- Guides a small sprung shear that cuts terminals off their strip, and closes the front of the anvil pack in a crimping tool.
- Datum: crimp centre x = 0, front face of the anvils y = 0 (front negative), base plate z = 0.
- Shear: 8.97 mm wide, 9.97 mm deep, directly against the anvil face; slides upright by up to 2.5 mm. A tang on its back reaches 2 mm into a window in the front anvil, which stops it at both ends, so the block needs no stop. Its play from front to back decides the cutting gap, so 0.03 mm at most.
- Shear spring: stands on a loose steel strip, 11.43 × 12.5 × 0.8 mm, whose top belongs at z = 2. It pushes down with 6.5 mm × 3.6 N/mm = 23 N at most.
- Anvils and frame: the pack is 7 mm thick with clearance holes; behind it the frame has M4 threads at x = ±9.5, z = 13.
- Room: the track ends at x = −15; the carrier strip passes at z = 28.5.
- Must come off from the front, in the press, when blades are changed.
- 3,600 strokes an hour, greased by hand. Make 1,000 a year.

This block is a slideway that must hold 0.03 mm for thousands of strokes a day, so it is O1, milled and then hardened. The slot, 9 mm wide and 10 mm deep, is wire-eroded after hardening, when the steel no longer moves. It is open at the back. The ground rear face lies on the anvil, which closes the slot and sets the shear's play from front to back.

Two M4 screws run through block and anvils into the frame, so the same two screws free the whole pack from the front. Their heads sink 4.4 mm into counterbores.

The spring's strip is pressed into a slit 11.4 mm wide, 0.03 mm less than the strip. It reaches 1.2 mm into the block on each side of the shear slot, enough for 23 N. The wire enters from below through a 0.3 mm cut.

The block is 29 mm wide and leaves 0.5 mm to the track. Its top is at 27.5 mm, 1 mm under the carrier. A notch and chamfers finish the upper edge.

CAD program (OpenSCAD, mm):

```openscad
// Cutter block.

$fn = 96;
eps = 0.01;

CLEAR = 4.5;  // M4 clearance hole
PLAY = 0.06;
EDGE = 0.5;

BLOCK_W = 29;
BLOCK_Y = -13;
BLOCK_H = 27.5;
BLOCK_CORNER = 6;
BLOCK_CHAMFER = 2;
BLOCK_SCREWS = [[-9.5, 13], [9.5, 13]];  // x, z
NOTCH = 3.5;  // depth and half width of the V, before rounding
NOTCH_R = 3.2;
SEAT_W = 11.4;
SEAT_T = 0.8;
SEAT_Z = 1.2;
WIRE_CUT = 0.3;
SHEAR_W = 9;
SHEAR_D = 10;
HEAD_ROOM = 8;
HEAD_DEPTH = 4.4;

CUTTER_BLOCK = [
    [-BLOCK_W / 2, 0],
    [BLOCK_W / 2, 0],
    [BLOCK_W / 2, BLOCK_H - BLOCK_CORNER],
    [BLOCK_W / 2 - BLOCK_CORNER, BLOCK_H],
    [NOTCH, BLOCK_H],
    // rounded bottom of the V notch
    for (i = [0 : 24])
        let (a = 315 - i * 90 / 24)
        [NOTCH_R * cos(a), BLOCK_H - NOTCH + NOTCH_R * (sqrt(2) + sin(a))],
    [-NOTCH, BLOCK_H],
    [-BLOCK_W / 2, BLOCK_H]
];

// Extrudes an (x, z) outline from y0 to y1.
module plate(points, y0, y1) {
    translate([0, y1, 0])
        rotate([90, 0, 0])
            linear_extrude(y1 - y0)
                polygon(points);
}

// Extrudes a (y, z) outline across a width centred on x = 0.
module side_plate(points, width) {
    translate([-width / 2, 0, 0])
        rotate([90, 0, 90])
            linear_extrude(width)
                polygon(points);
}

module front_chamfer() {
    side_plate([
        [BLOCK_Y - eps, BLOCK_H - BLOCK_CHAMFER - eps],
        [BLOCK_Y + BLOCK_CHAMFER + eps, BLOCK_H + eps],
        [BLOCK_Y - eps, BLOCK_H + eps]
    ], BLOCK_W + 2 * eps);
}

module shear_channel() {
    translate([-SHEAR_W / 2, -SHEAR_D, -eps])
        cube([SHEAR_W, SHEAR_D + eps, BLOCK_H + 2 * eps]);
}

module seat_slit() {
    top = SEAT_Z + SEAT_T + PLAY;
    plate([
        [WIRE_CUT / 2, -1],
        [WIRE_CUT / 2, SEAT_Z],
        [SEAT_W / 2, SEAT_Z],
        [SEAT_W / 2, top],
        [-SEAT_W / 2, top],
        [-SEAT_W / 2, SEAT_Z],
        [-WIRE_CUT / 2, SEAT_Z],
        [-WIRE_CUT / 2, -1]
    ], BLOCK_Y - eps, eps);
}

// Counterbored through hole, from the front face to the back.
module screw_hole() {
    rotate([-90, 0, 0])
        translate([0, 0, -EDGE]) {
            cylinder(d = CLEAR, h = -BLOCK_Y + 2 * EDGE);
            cylinder(d = HEAD_ROOM, h = HEAD_DEPTH + EDGE);
        }
}

difference() {
    plate(CUTTER_BLOCK, BLOCK_Y, 0);
    front_chamfer();
    shear_channel();
    seat_slit();
    for (p = BLOCK_SCREWS)
        translate([p[0], BLOCK_Y, p[1]])
            screw_hole();
}
```
